This is the upper end of a pool robot's filter cartridge. It closes the pleats, seals on the basket and is what the user lifts by. One is needed per robot, 2,500 a year.

Heights count from the plane of its underside.

- Pleat pack: a ring from 78 to 123 mm radius, hanging below and bonded in with potting compound.
- Basket flange: 2 mm below the plane, with a sponge ring between, 149.8 to 156 mm radius and 3 mm thick when free.
- Pump shroud: passes through the middle, 53.8 mm radius.
- A duct in the lid closes 3.1 mm above the plane, within 61 mm of the centre line on either side. Elsewhere 29 mm is free above.
- Inside the pleats the pressure is up to 10 kPa lower.
- Wet hands must be able to pull it straight up.

Potting needs a trough, so two ring walls 8 mm deep stand under a flat disc. They leave 0.8 mm beside the pleats inside and out, which centres the pack and lets the compound flow.

The disc is 3 mm thick and reaches 156 mm radius, to cover the sponge ring. Its bore of 54.3 mm clears the shroud by 0.5. The rim inside the trough stands free for 20.7 mm. At 10 kPa it carries 0.01 × 20.7²/2 = 2.1 N·mm per mm, which is 1.4 MPa.

Two grips, 14 × 90 mm and 23 mm above the disc, stand 105 mm either side of the centre, outside the duct. One for each hand keeps the pull straight. They are hollow from below with 2.5 mm walls, to avoid sinks. The hollows open into the trough across the pleats' ends, so they must be potted full, or unfiltered water passes through them. Both together take 32 cm³ of compound on top of what the trough takes. ABS bonds well to potting compound, and the part moulds with a plain two-part tool.

The model, in build123d:

```python
"""Filter top. The plane of its underside, from which heights count, lies at z = 349 (FILTER_TOP)."""

import math
from build123d import *

WALL = 3
FILLET = 1.3
IMPELLER_R = 50
PLEAT_IN = 78
PLEAT_OUT = 123
FILTER_TOP = 349
FILTER_R = 156
CUT = Mode.SUBTRACT
XZ = Plane((0, 0, 0), (1, 0, 0), (0, -1, 0))  # its z is -y


def tan(degrees):
    return math.tan(math.radians(degrees))


def outline(corners, inset=0):
    """A closed wire through corners (x, y, radius), moved inward by inset."""
    spots = [Vector(c[0], c[1]) for c in corners]
    hand = math.copysign(1, sum(a.cross(b).Z for a, b in zip(spots, spots[1:] + spots[:1])))
    ends = []
    for k, (spot, corner) in enumerate(zip(spots, corners)):
        a, b = (spot - spots[k - 1]).normalized(), (spots[(k + 1) % len(spots)] - spot).normalized()
        turn = math.atan2(a.cross(b).Z, a.dot(b))
        spot += Vector(-a.Y - b.Y, a.X + b.X) * (hand * inset / (1 + a.dot(b)))
        radius = max(corner[2] - inset * hand * math.copysign(1, turn), 0.4) if len(corner) > 2 and corner[2] else 0
        reach = radius * math.tan(abs(turn) / 2)
        ends.append((spot - a * reach, a, spot + b * reach, radius))
    edges = []
    for k, (start, way, end, radius) in enumerate(ends):
        edges.append(Edge.make_line(ends[k - 1][2], start))
        if radius:
            edges.append(Edge.make_tangent_arc(start, way, end))
    return Wire(edges)


def rect(x0, x1, y0, y1, radius=0):
    return [(x0, y0, radius), (x1, y0, radius), (x1, y1, radius), (x0, y1, radius)]


def centred(half_x, half_y, radius=0):
    return rect(-half_x, half_x, -half_y, half_y, radius)


def stacked(levels, on=Plane.XY, ruled=True):
    """A loft through levels (corners, z, inset)."""
    return Solid.make_loft([on.location * Pos(0, 0, z) * outline(corners, inset) for corners, z, inset in levels], ruled)


def prism(corners, z0, z1, draft=0, inset=0, on=Plane.XY):
    """An extrusion from z0 to z1 that narrows by draft on its way."""
    if draft:
        return stacked([(corners, z0, inset), (corners, z1, inset + tan(draft) * abs(z1 - z0))], on)
    return Solid.extrude(Face(on.location * Pos(0, 0, z0) * outline(corners, inset)), on.z_dir * (z1 - z0))


def section(corners):
    """A face through corners (r, z, radius), to be revolved about z."""
    return Face(XZ.location * outline(corners))


def band(r0, r1, z0, z1, draft=0.7):
    """The section of a ring from r0 to r1 that thins from z0 toward z1."""
    thin = tan(draft) * abs(z1 - z0)
    return section([(r0, z0), (r1, z0), (r1 - thin, z1), (r0 + thin, z1)])


def sharp_edges(shape, hollow, where):
    """The edges in a shape's inside (hollow) or outside corners; where chooses them by their middles."""
    seen, found = {}, []
    for face in shape.faces():
        for edge in face.edges():
            at = edge @ 0.5
            if edge in seen and where(at):
                first, second = seen[edge].normal_at(at), face.normal_at(at)
                if first.get_angle(second) > 25 and (second.cross(edge % 0.5).dot(first) > 0) == hollow:
                    found.append(edge)
            seen[edge] = face
    return found


def inside_corners(builder, where):
    return sharp_edges(builder.part, True, where)


def rounded(body, radius, where):
    """A body with those of its outside corners rounded."""
    return body.fillet(radius, sharp_edges(body, False, where))


with BuildPart() as cap:
    revolve(band(IMPELLER_R + 4.3, FILTER_R, FILTER_TOP, FILTER_TOP + WALL), Axis.Z)
    for r in (PLEAT_IN - 3, PLEAT_OUT + 0.8):  # walls of the potting trough
        revolve(band(r, r + 2.2, FILTER_TOP, FILTER_TOP - 8), Axis.Z)
    grip = centred(7, 45, 6.5)
    with Locations((-105, 0), (105, 0)):
        add(rounded(prism(grip, FILTER_TOP + 1, FILTER_TOP + 26, 2), FILLET + 2.5, lambda at: at.Z > FILTER_TOP + 25))
        add(prism(grip, FILTER_TOP, FILTER_TOP + 23.5, 2, 2.5), mode=CUT)
    fillet(inside_corners(cap, lambda at: at.Z > FILTER_TOP + 1), FILLET)

result = cap.part
```
